- The removable front end of a flooded underwater vehicle; taking it off gives access to the lamps and sounder behind.
- Datum: its seam with the nose shell, x forward. Skin radius 76.5 mm at x 12, 63 at x 47, 46 at x 80, 24 at x 106, closing at x 114.
- The nose shell has a 148 mm bore from x -23 to the seam. Four M4 x 20 screws come through it at x -10, square to the skin, 7 degrees above and below each side. Their heads seat in a 2 mm rubbing strip, 1.7 mm above the skin.
- Four lamp pods, 66 x 38 mm ovals centred at x -17 and at 52, 128, 232 and 308 degrees, reach forward across the seam.
- A 115 kHz sounder, 48 mm in diameter, ends at x 10 and looks forward through the part.
- Speed 1 m/s; knocks against walls; 20 a year.

The sounder has to look through this piece, so it is a plain, even shell with water on both sides. PA12 suits that. Its 4 mm wall is a fifth of the wavelength, some 20 mm in nylon, and so not thin: a plate reflects most at a quarter. Nylon is near enough to water for that to cost only about 1 dB each pass, square on; the loss remains to be tested. Laser sintering forms the rounded skin and the tabs together.

- Four tabs, 28 mm wide, reach 23 mm back into the nose shell with 0.2 mm play and centre the cap.
- The two side tabs each hold two M4 inserts, set square to the skin, so the screws pull straight. The other two only locate.
- A ring 5 mm long ties the tabs to the skin.
- Oval cut-outs clear the pods by 0.5 mm, so the cap slides off with the lamps in place.

The part in CadQuery (millimetres):

```python
"""Nose cap, in the vehicle's frame: x forward, y to port, z up; angles run from port over the top.

The seam, x 0 in the brief, lies at x = RED_X (878) here.
"""

import math
import cadquery as cq

HULL_R = 90
PLAY = 0.2
SHELL_SCREW_ANGLES = (-7, 7, 173, 187)
WALL = 4
NOSE_X = 825
RED_X = 878
NOSE = [(NOSE_X, HULL_R), (858, 86), (890, 76.5), (925, 63), (958, 46), (984, 24), (992, 0)]
RED_SCREW_X = 868
TAB_R, TAB_X, TAB_W = 74, 855, 28  # the nose cap's four tabs
STRIP_T = 2
POD_X = 861
POD_ANGLES = (52, 128, 232, 308)
POD_OVAL = (33, 19)
POD_DEEP = 12
ENDS = [(1, 0), (0, -1)]


def polar(r, angle):
    return r * math.cos(math.radians(angle)), r * math.sin(math.radians(angle))


def radial(x, angle, r):
    """A place on the hull: z points outward, x forward."""
    return cq.Location(cq.Plane((x, *polar(r, angle)), (1, 0, 0), (0, *polar(1, angle))))


def meridian(rows):
    """The outline of the nose."""
    return cq.Edge.makeSpline([cq.Vector(*p) for p in rows], [cq.Vector(*t) for t in ENDS])


def on_nose(x, angle, out=0):
    """A place on the curved nose: z is square to the skin."""
    skin = meridian(NOSE)
    t = min((k / 400 for k in range(400)), key=lambda t: abs(skin.positionAt(t).x - x))
    spot, way = skin.positionAt(t), skin.tangentAt(t)
    slope = math.degrees(math.atan2(-way.y, way.x))
    return (
        radial(spot.x, angle, spot.y)
        * cq.Location((0, 0, 0), (0, 1, 0), slope)
        * cq.Location((0, 0, out))
    )


POD_PLACES = [on_nose(POD_X, a) for a in POD_ANGLES]
RED_SCREWS = [on_nose(RED_SCREW_X, a, STRIP_T - 0.3) for a in SHELL_SCREW_ANGLES]
RED_INSERT = -13.5


def hole(at, d, depth, above=0):
    """The tool for a plain hole, down the place's z."""
    plane = cq.Plane(at * cq.Location((0, 0, above)))
    return cq.Workplane(plane).circle(d / 2).extrude(-depth - above)


def sleeve(x0, x1, r, bore):
    """A tube along the hull's axis."""
    return cq.Workplane("YZ", origin=(x0, 0, 0)).circle(r).circle(bore).extrude(x1 - x0)


def block(x, y, z):
    """A box between pairs of coordinates."""
    return (
        cq.Workplane("XY")
        .box(x[1] - x[0], y[1] - y[0], z[1] - z[0])
        .translate((sum(x) / 2, sum(y) / 2, sum(z) / 2))
    )


def ogive(rows, inset=0):
    """The nose as a solid, inset below the skin."""
    foot = (rows[0][0], 0)
    if inset:
        skin = meridian(rows)
        spots = [(skin.positionAt(k / 14), skin.tangentAt(k / 14)) for k in range(15)]
        rows = [(p.x + t.y * inset, p.y - t.x * inset) for p, t in spots]
    return (
        cq.Workplane("XZ")
        .spline(rows, tangents=ENDS)
        .lineTo(*foot)
        .close()
        .revolve(360, (0, 0, 0), (1, 0, 0))
    )


def oval(at, grow, depth, above=0):
    """The outline of a lamp pod, pushed into the nose."""
    plane = cq.Plane(at * cq.Location((0, 0, above)))
    return (
        cq.Workplane(plane)
        .ellipse(POD_OVAL[0] + grow, POD_OVAL[1] + grow)
        .extrude(-depth - above)
    )


tabs = (
    block((TAB_X, RED_X + 5), (-HULL_R, HULL_R), (-TAB_W / 2, TAB_W / 2))
    .union(block((TAB_X, RED_X + 5), (-TAB_W / 2, TAB_W / 2), (-HULL_R, HULL_R)))
    .intersect(sleeve(TAB_X, RED_X + 5, TAB_R - PLAY, TAB_R - 11))
    .union(sleeve(RED_X, RED_X + 5, TAB_R + 2.5, TAB_R - 5))
)

cap = (
    ogive(NOSE)
    .cut(block((NOSE_X - 1, RED_X), (-100, 100), (-100, 100)))
    .cut(ogive(NOSE, WALL))
    .union(tabs)
)
for at in POD_PLACES:
    cap = cap.cut(oval(at, 0.5, POD_DEEP + 6, 5))
for at in RED_SCREWS:
    cap = cap.cut(hole(at * cq.Location((0, 0, RED_INSERT)), 5, 12, 4))

result = cap
```
